Design the pinion that steers a driverless truck's drive wheel. It sits on the output shaft of an upright gearmotor and turns a ring gear of module 2.5 with 76 teeth, 20 degrees, 24 mm wide. The gear's teeth are cut 0.15 mm thinner than nominal on the pitch circle. The axes are 118.75 mm apart.

The shaft points down and measures 19.98 mm. It carries a 6 x 6 x 28 mm key, which stands 2.5 mm out of it, and a 25 mm shoulder that lies 6 mm above the ring gear's upper face. Below the shoulder the shaft is 31.5 mm long, with an M5 thread in its end for a screw and a 25 mm washer, 6 mm thick. The pinion must slide on by hand: a press would load the gearmotor's bearings.

The peak torque is 56 N m, in both directions and with frequent small corrections about straight ahead. Play in the mesh shows up as wander, so keep the backlash near 0.3 mm. Build rate: 400 trucks a year, one pinion each.

Centre distance and module leave 19 teeth, a ratio of 4:1. That is above 17, so a 20 degree tooth is not undercut.

At 56 N m the tooth force is 2.4 kN. Over the gear's 24 mm of width the root sees about 130 MPa. The constant small corrections wear the same few flanks, so I use 42CrMo4 and harden it.

The pinion is 32 mm long. It starts at the shoulder, covers the gear with 6 mm over above and 2 below, and stands 0.5 mm past the shaft's end. The washer therefore clamps the pinion and not the shaft. The bore is 20 mm, a sliding fit, with a small chamfer at the end that goes on first.

The keyway is 2.8 mm deep in the hub. The key's 22 mm of straight flank bear 102 MPa at the peak, and more than 7 mm of steel remain between keyway and tooth root. The teeth run the full length with no collar, so the hob passes straight through. The keyway is broached.

CAD program (FreeCAD, mm):

```python
"""Steering pinion. z = 0 is its lower end, at the washer; its upper end meets the shaft's shoulder."""

import math
import FreeCAD as App
import Part
from FreeCAD import Vector

LEAD = 0.5  # lead-in chamfer
MODULE = 2.5
PINION_N = 19
BACKLASH = 0.15  # the pinion's teeth are so much thinner, and the ring gear's too: 0.3 in the mesh
PINION_FACE = 32
PINION_KEY = (6, 28)
STEER_SHAFT = 20


def teeth(count):
    """An involute spur gear's outline, 20 degrees, with a tooth on +x."""
    pitch, angle = MODULE * count / 2, math.radians(20)
    base, root, tip = pitch * math.cos(angle), pitch - 1.25 * MODULE, pitch + MODULE
    start = max(base, root)
    radii = [start + (tip - start) * f for f in (0, 0.1, 0.3, 0.6, 1)]

    def point(r, side, k):
        roll = math.acos(min(base / r, 1))
        half = (math.pi * MODULE / 2 - BACKLASH) / (2 * pitch) + math.tan(angle) - angle - math.tan(roll) + roll
        a = 2 * math.pi * k / count + side * half
        return Vector(r * math.cos(a), r * math.sin(a), 0)

    def flank(side, k):
        curve = Part.BSplineCurve()
        curve.interpolate([point(r, side, k) for r in radii])
        return curve.toShape()

    edges = []
    for k in range(count):
        if base > root:
            edges.append(Part.LineSegment(point(root, -1, k), point(base, -1, k)).toShape())
        edges.append(flank(-1, k))
        edges.append(Part.Arc(point(tip, -1, k), point(tip, 0, k), point(tip, 1, k)).toShape())
        edges.append(flank(1, k))
        if base > root:
            edges.append(Part.LineSegment(point(base, 1, k), point(root, 1, k)).toShape())
        edges.append(Part.Arc(point(root, 1, k), point(root, 0, k + 0.5), point(root, -1, k + 1)).toShape())
    return Part.Face(Part.Wire(edges))


r, w = STEER_SHAFT / 2, PINION_KEY[0] / 2
p = teeth(PINION_N).extrude(Vector(0, 0, PINION_FACE))
p = p.cut(Part.makeCylinder(r, PINION_FACE))
p = p.cut(Part.makeCone(r, r + LEAD, LEAD, Vector(0, 0, PINION_FACE - LEAD)))
p = p.cut(Part.makeBox(STEER_SHAFT / 2 + 2.8, 2 * w, PINION_FACE, Vector(0, -w, 0)))  # DIN 6885 keyway

result = p
Part.show(result)
```
